Closing the rear of a servo motor, this piece holds the rear bearing and houses the encoder and the leads. The datum is the end of the motor's 118 mm square body, on the axis, with x to the right seen from the shaft's tip: there it meets a 108 mm bore and M5 threads at (±54, 30.5) and (±30.5, -54). A 40 x 12 mm bearing lies 2.5 to 14.5 mm in front, floats under a 2 mm high spring of 100 N, and carries 244 N. Behind the datum are a 50 mm encoder, ending at 34.3 mm and tied at (±34, 0), 7.5 mm back, and an M4 earth screw. Two 28 mm square connectors sit on top at x = ±18, 19.5 mm back, each with M3 screws on a 22.6 mm square; plugs of 15 x 10 mm pass beneath them. Two board headers, 17 x 8 mm at (-13, 38) and 8 x 5.6 mm at (11.5, 29.5), reach 7.5 mm back. The stator's resin fills the 108 mm bore up to 8.3 mm in front of the datum, round a 53.2 mm opening. A sealed lid closes the rear. It runs at up to 125 °C; 6,000 are made yearly.

So many bosses and openings call for a die casting. In A380 one slide forms both lead holes from above, and only the spigot and the face round it, bearing seat, lid face, connector pad, boss faces and holes are machined.

The chamber is 34 mm deep and at its mouth a 103.7 mm round with shallow bays, so the encoder and its leads have room. A 4 mm web parts it from the motor, with two windows for the headers. The bearing's hub stands 15 mm forward from the datum, with eight ribs round it. Its seat is 14.5 mm deep, for bearing and spring. Warm aluminium lets go of a steel ring, so a groove in the seat takes an O-ring that keeps the ring from turning.

The lead holes are 19 mm at the pad, and the plugs pass with their latches. Bosses carry the encoder's tie and the earth screw. The lid's O-ring groove follows the chamber wall, and 5 mm of band lies under the M5 heads.

The model, in CadQuery:

```python
"""Rear housing. The origin is the datum on the axis, with z toward the shaft's tip and y up.

SEAM, REAR_BEARING_AT, CREEP_RING_AT and CONNECTOR_X count from the motor's mounting face, 139.5 mm in front of the datum.
"""

import cadquery as cq
from math import acos, cos, radians, sin, sqrt, tan

HALF = 59                       # half the square of flange and housing
FLANGE_T = 12.5
SCREW_OUT, SCREW_OFF = 54, 30.5  # housing screws: from the axis, and from a side's middle
DRAFT_OUT, DRAFT_IN = 1.5, 3
WEB, RIB, RIM = 4, 3, 4         # walls: the web, the ribs and the spigot
SPIGOT_L, SPIGOT_PLAY, LEAD_IN = 7, 0.04, 0.5
GROOVE_W = 2.1
GROOVE_DEPTH = 1.2
GROOVE_AT = 2.4
HOUSING_L = 127
TOP_HALF, TOP_R = 37, 5.5
RIB_TOP = 36.5
VEE = (13.3, 20.7, 25.5)        # a side groove's inner edge, root and outer edge
VEE_DEPTH = 4
CHANNEL, CHANNEL_R = 82, 7      # x + y on the floor of a corner channel
STATOR_D = 108
SEAM = -FLANGE_T - HOUSING_L
BAND, REAR_L = 5, 37.5
REAR_SIDE, REAR_DRAFT = 57.1, 0.6    # half width at the cover; what the other faces lose on the way
LEDGE, FOOT, LEDGE_END, SKIRT_END = 25.5, 23.5, 21.5, 31.5
WAIST, KNEE, HEEL = (51.3, 52.3), (35.5, 34.2), (52.3, 52.4)  # the round body between the ledges: at the band, and at the cover
REAR_VEE, REAR_VEE_HALF, REAR_VEE_DEPTH = 17.7, 3.4, 1.5
PAD, PAD_FROM, PAD_R = 58.2, -4.5, 1.5  # the connectors' pad: height, front edge, side edges
CHAMBER_D, CHAMBER_DRAFT, GROOVE_OFF, BAY_R, BAY_CORNER = 103.7, 1.2, 2.25, 4, 5
CHAMBER_FLAT, FLAT_ANGLES, FLAT_R = 50.1, (54, 126), 20  # room for the upper cover screws
BAYS = [(56.6, 0, 55.8), (109.4, -22.5, 19), (38, -56, 0)]  # the cover's O-ring follows the wall: width, from, to
CORE_PINS, CORE_PIN_L = [(52.5, -29.3, 7), (32.7, 49.8, 5.4)], 25.5  # x, y and diameter of the holes that hollow the corners
REAR_PIN, REAR_PIN_L = (33.2, 53, 3.4), 9  # the short cored holes under the cover
FLOOR = -3.5
REAR_HUB_D, REAR_HUB_END, REAR_OPENING = 49, 15, 26
WINDOWS, WINDOW_R = [((-13, 38), 21, 11), ((11.5, 30), 11, 9)], 3  # the stator's two headers reach through the web: middle, width, height
TETHER_BOSS, EARTH_BOSS = 7, 8
TETHER_SPAN, TETHER_SEAT = 68, -7.5
EARTH_AT = (-32, 29)
EARTH_SEAT = -12.5
CONNECTOR_X, CONNECTOR_Y = -159, 18
LEAD_HOLE = 19
COVER_SCREWS = [(side * x, y) for x, y in ((32.6, 45.8), (52, -27.5)) for side in (1, -1)]
COVER_PILOT_H = 2.5
COVER_GROOVE = 1.15
COVER_TAP = (4, 0.7, 7.5, 10)
SMALL_TAP = (3, 0.5, 5.5, 6.4)
DRILL_POINT = 140
CLEAR = {3: 3.4, 4: 4.5, 5: 5.5}
REAR_BEARING, REAR_BEARING_AT = (17, 40, 12, 24.4), -125    # 6203
CREEP_RING_AT = REAR_BEARING_AT - REAR_BEARING[2] / 2  # an O-ring centres the floating outer ring in its hot seat and keeps it from turning
SPRING_ROOM = 2
BASE_SCREW_SPAN = 22.6
REAR_SCREWS = [(sx * x, y) for x, y in ((SCREW_OUT, SCREW_OFF), (SCREW_OFF, -SCREW_OUT)) for sx in (1, -1)]
TETHER_BOSSES = [(side * TETHER_SPAN / 2, 0) for side in (1, -1)]
BASE_SCREWS = [(sx * BASE_SCREW_SPAN / 2, sy * BASE_SCREW_SPAN / 2) for sx in (1, -1) for sy in (1, -1)]
PAD_SCREWS = [(side * CONNECTOR_Y + x, CONNECTOR_X - SEAM + z) for side in (1, -1) for x, z in BASE_SCREWS]
SPRING_SEAT = REAR_BEARING_AT - REAR_BEARING[2] - SPRING_ROOM - SEAM


def polar(r, angle, across=0):
    """The point r out along a ray, and across to its left."""
    a = radians(angle)
    return r * cos(a) - across * sin(a), r * sin(a) + across * cos(a)


def corners(points):
    """For each corner (x, y, radius) of a closed outline: where its arc starts, passes and ends."""
    out = []
    for before, here, after in zip([points[-1], *points], points, [*points[1:], points[0]]):
        p, radius = cq.Vector(*here[:2]), here[2] if len(here) > 2 else 0
        u, v = (cq.Vector(*before[:2]) - p).normalized(), (cq.Vector(*after[:2]) - p).normalized()
        half = acos(max(-1, min(1, u.dot(v)))) / 2
        out.append((p + u * (radius / tan(half)), p + (u + v).normalized() * (radius / sin(half) - radius), p + v * (radius / tan(half))) if radius else (p,))
    return out


def outline(points, plane="XY", origin=(0, 0, 0)):
    """A closed wire from corners (x, y) or (x, y, radius)."""
    arcs = corners(points)
    wire = cq.Workplane(plane, origin=origin).moveTo(arcs[0][0].x, arcs[0][0].y)
    for arc, following in zip(arcs, [*arcs[1:], arcs[0]]):
        if len(arc) == 3:
            wire = wire.threePointArc(arc[1], arc[2])
        wire = wire.lineTo(following[0].x, following[0].y)
    return wire.wire()


def turned(points):
    """Revolves corners (r, z) or (r, z, radius) about z."""
    return outline(points, "XZ").revolve(360, (0, 0, 0), (0, 1, 0))


def both_sides(points):
    """An outline from its half at +x."""
    return [*points, *[(-p[0], *p[1:]) for p in reversed(points)]]


def ring(outer, inner, z0, z1):
    return turned([(inner / 2, z0), (outer / 2, z0), (outer / 2, z1), (inner / 2, z1)])


def tapped(planes, size):
    """Blind tapped holes, down from each plane's origin."""
    d, pitch, thread, drill = size
    core = (d - pitch) / 2
    point = core / tan(radians(DRILL_POINT / 2))
    hole = turned([(0, 0), (d / 2, 0), (d / 2, -thread), (core, -thread), (core, -drill), (0, -drill - point)]).val()
    return [hole.moved(plane.location) for plane in planes]


def facing(points, z, way):
    return [cq.Plane((x, y, z), (1, 0, 0), (0, 0, way)) for x, y in points]


def spigot(bore, z, way):
    """The spigot from its seat at z, with the O-ring's groove and a lead-in."""
    r = (bore - SPIGOT_PLAY) / 2
    root = bore / 2 - GROOVE_DEPTH
    steps = [(r, 0), (r, GROOVE_AT), (root, GROOVE_AT), (root, GROOVE_AT + GROOVE_W), (r, GROOVE_AT + GROOVE_W), (r, SPIGOT_L - LEAD_IN), (r - LEAD_IN, SPIGOT_L)]
    return [(radius, z + way * along) for radius, along in steps]


def lean(depth, angle):
    return depth * tan(radians(angle))


def channel(half, top_r, inset=0):
    """A corner channel, from the side's rib to the top face."""
    rib, top, floor = RIB_TOP - inset, TOP_HALF - inset, CHANNEL - 1.4 * inset
    return [(half, rib, 1), (floor - rib, rib, CHANNEL_R), (top, floor - top, CHANNEL_R), (top, half, top_r)]


def shallow_vee(side, depth):
    half = REAR_VEE_HALF * depth / REAR_VEE_DEPTH
    return [(side, REAR_VEE - half), (side - depth, REAR_VEE), (side, REAR_VEE + half)]


def rear_section(t):
    """The rear housing behind its band: t is 0 at the band and 1 at the cover."""
    def mix(a, b):
        return a + (b - a) * t
    side, loss = mix(HALF, REAR_SIDE), mix(0, REAR_DRAFT)
    ledge, skirt, top, floor = mix(LEDGE, LEDGE_END), mix(RIB_TOP, SKIRT_END), TOP_HALF - loss, CHANNEL - 1.4 * loss
    foot, waist = mix(FOOT, LEDGE_END), mix(*WAIST)
    knee = (floor - mix(*KNEE), mix(*KNEE))
    vee = shallow_vee(side, mix(REAR_VEE_DEPTH, 0.1))
    return both_sides([
        (foot, loss - HALF, 2.5), (foot, -mix(*HEEL), 2), (knee[1], -knee[0], 18), (floor - skirt, -skirt, 4), (side, -skirt, mix(1, 3)),
        *[(x, -y) for x, y in reversed(vee)], *vee,
        (side, ledge, 1.5), (waist, ledge, 2), (*knee, 30), (top, floor - top, 2), (top, HALF - loss, PAD_R)])


def band_section(vee, inset):
    below = [(x, -y, *r) for x, y, *r in reversed([*vee, *channel(HALF - inset, TOP_R, inset)])]
    return both_sides([*below, *vee, *channel(HALF - inset, PAD_R, inset)])


def ruled_loft(first, second):
    return cq.Workplane(obj=cq.Solid.makeLoft([first, second], True))


def rear_body():
    """The rear housing's outside: a band that carries on the extrusion, and a tapering body."""
    inset = lean(BAND, DRAFT_OUT)
    seat = band_section([(HALF - inset, VEE[0]), (HALF - inset - VEE_DEPTH, VEE[1]), (HALF - inset, VEE[2])], inset)
    parting = band_section(shallow_vee(HALF, REAR_VEE_DEPTH), 0)
    band = ruled_loft(outline(seat).val(), outline(parting, origin=(0, 0, -BAND)).val())
    rear = ruled_loft(outline(rear_section(0), origin=(0, 0, -BAND)).val(), outline(rear_section(1), origin=(0, 0, -REAR_L)).val())
    return band.union(rear)


def chamber_round(grow):
    """The round of the encoder's chamber, with two flats, or a line beside it"""
    r, flat = CHAMBER_D / 2 - FLAT_R, CHAMBER_FLAT - FLAT_R
    half = sqrt(r**2 - flat**2)
    a, b, c, d = [polar(flat, angle, across) for angle in FLAT_ANGLES for across in (-half, half)]
    return (
        cq.Workplane()
        .moveTo(*a)
        .lineTo(*b)
        .threePointArc((0, r), c)
        .lineTo(*d)
        .threePointArc((0, -r), a)
        .wire()
        .offset2D(FLAT_R + grow)
    )


def seal_line(grow):
    """The middle of the cover's O-ring, or a line beside it"""
    inside = chamber_round(GROOVE_OFF + BAY_R).extrude(-1)
    for width, low, high in BAYS:
        bay = (
            cq.Workplane(origin=(0, (low + high) / 2, 0))
            .rect(width + 2 * BAY_R, high - low + 2 * BAY_R)
            .extrude(-1)
            .edges("|Z")
            .fillet(BAY_CORNER + BAY_R)
        )
        inside = inside.union(bay)
    return inside.faces(">Z").val().outerWire().offset2D(grow - BAY_R)[0]


def encoder_chamber():
    """The cored room for encoder and leads, less the bosses of connectors, tether and earth screw"""
    floor, mouth = (seal_line(-GROOVE_OFF + lean(depth, CHAMBER_DRAFT)) for depth in (-REAR_L - FLOOR, 1))
    room = ruled_loft(floor.translate(cq.Vector(0, 0, FLOOR)), mouth.translate(cq.Vector(0, 0, -REAR_L - 1)))
    height = REAR_L + FLOOR - COVER_PILOT_H - 0.5
    for side in (1, -1):
        room = room.cut(cq.Solid.makeCone(3, 3.7, height, cq.Vector(side * (CONNECTOR_Y - BASE_SCREW_SPAN / 2), PAD - 4.6, FLOOR - height)))
    for spots, seat, d in ((TETHER_BOSSES, TETHER_SEAT, TETHER_BOSS), ([EARTH_AT], EARTH_SEAT, EARTH_BOSS)):
        height = FLOOR - seat
        for x, y in spots:
            room = room.cut(cq.Solid.makeCone(d / 2, d / 2 + lean(height, DRAFT_OUT), height, cq.Vector(x, y, seat)))
    return room


def rear_hollow():
    """The cored room between the rear bearing's hub and the spigot, less its ribs"""
    rim, hub, floor, end = STATOR_D / 2 - RIM, REAR_HUB_D / 2, FLOOR + WEB, REAR_HUB_END + 2
    room = turned([(rim + 0.6, end), (rim - 0.3, floor, 1.5), (hub + 0.4, floor, 1.5), (hub - 0.2, end)])
    rib = [(-RIB / 2 - 0.2, floor - 1), (RIB / 2 + 0.2, floor - 1), (RIB / 2 - 0.2, SPIGOT_L - 1.5, 1), (-RIB / 2 + 0.2, SPIGOT_L - 1.5, 1)]
    blade = outline(rib, "XZ", (0, rim + 2, 0)).extrude(rim + 4 - hub)
    for i in range(8):
        room = room.cut(blade.rotate((0, 0, 0), (0, 0, 1), i * 45))
    return room


def header_windows():
    return [
        cq.Workplane(origin=(*middle, FLOOR - 0.5))
        .placeSketch(cq.Sketch().rect(width, height).vertices().fillet(WINDOW_R))
        .extrude(WEB + 1, taper=-DRAFT_IN)
        for middle, width, height in WINDOWS
    ]


def lead_holes(over=2):
    """The tapering holes from the pad into the chamber"""
    depth = 18
    return [cq.Solid.makeCone(LEAD_HOLE / 2 + lean(over, 2), LEAD_HOLE / 2 - lean(depth, 2), depth + over, cq.Vector(side * CONNECTOR_Y, PAD + over, CONNECTOR_X - SEAM), cq.Vector(0, -1, 0)) for side in (1, -1)]


def core_pins():
    return [cq.Solid.makeCone(d / 2, d / 2 - lean(CORE_PIN_L + 1, 2.5), CORE_PIN_L + 1, cq.Vector(side * x, y, 1), cq.Vector(0, 0, -1)) for x, y, d in CORE_PINS for side in (1, -1)]


def rear_pins():
    x, y, d = REAR_PIN
    return [cq.Solid.makeCone(d / 2, d / 2 - lean(REAR_PIN_L + 1, 2.5), REAR_PIN_L + 1, cq.Vector(side * x, y, -REAR_L - 1)) for side in (1, -1)]


def rear_bore():
    seat = REAR_BEARING[1] / 2
    return [(seat + LEAD_IN, REAR_HUB_END), (seat, REAR_HUB_END - LEAD_IN), (seat, SPRING_SEAT), (REAR_OPENING / 2, SPRING_SEAT), (REAR_OPENING / 2, FLOOR)]


def cover_groove():
    outer, inner = (seal_line(side * GROOVE_W / 2).translate(cq.Vector(0, 0, -REAR_L)) for side in (1, -1))
    return cq.Solid.extrudeLinear(outer, [inner], cq.Vector(0, 0, COVER_GROOVE))


CREEP_GROOVE = [CREEP_RING_AT - SEAM + side * GROOVE_W / 2 for side in (-1, 1)]


def make_rear_housing():
    housing = (
        rear_body()
        .union(turned([(0, 0), *spigot(STATOR_D, 0, 1), (REAR_HUB_D / 2 + 2, SPIGOT_L), (REAR_HUB_D / 2 + 2, REAR_HUB_END), (0, REAR_HUB_END)]))
        .cut(encoder_chamber())
        .cut(rear_hollow())
    )
    for core in [*header_windows(), *lead_holes(), *core_pins(), *rear_pins()]:
        housing = housing.cut(core)
    housing = (
        housing
        .cut(turned([(0, REAR_HUB_END), *rear_bore(), (0, FLOOR)]))
        .cut(ring(REAR_BEARING[1] + 2 * GROOVE_DEPTH, REAR_OPENING, *CREEP_GROOVE))
        .cut(cq.Workplane(origin=(0, PAD, PAD_FROM - REAR_L)).box(2 * HALF, 2, REAR_L, centered=(True, False, False)))
        .cut(cover_groove())
        .cut(cq.Workplane().pushPoints(REAR_SCREWS).circle(CLEAR[5] / 2).extrude(-BAND))
    )
    holes = [
        *tapped(facing(COVER_SCREWS, -REAR_L, -1) + facing([EARTH_AT], EARTH_SEAT, -1), COVER_TAP),
        *tapped(facing(TETHER_BOSSES, TETHER_SEAT, -1) + [cq.Plane((x, PAD, z), (1, 0, 0), (0, 1, 0)) for x, z in PAD_SCREWS], SMALL_TAP),
    ]
    for hole in holes:
        housing = housing.cut(hole)
    return housing


result = make_rear_housing()
```
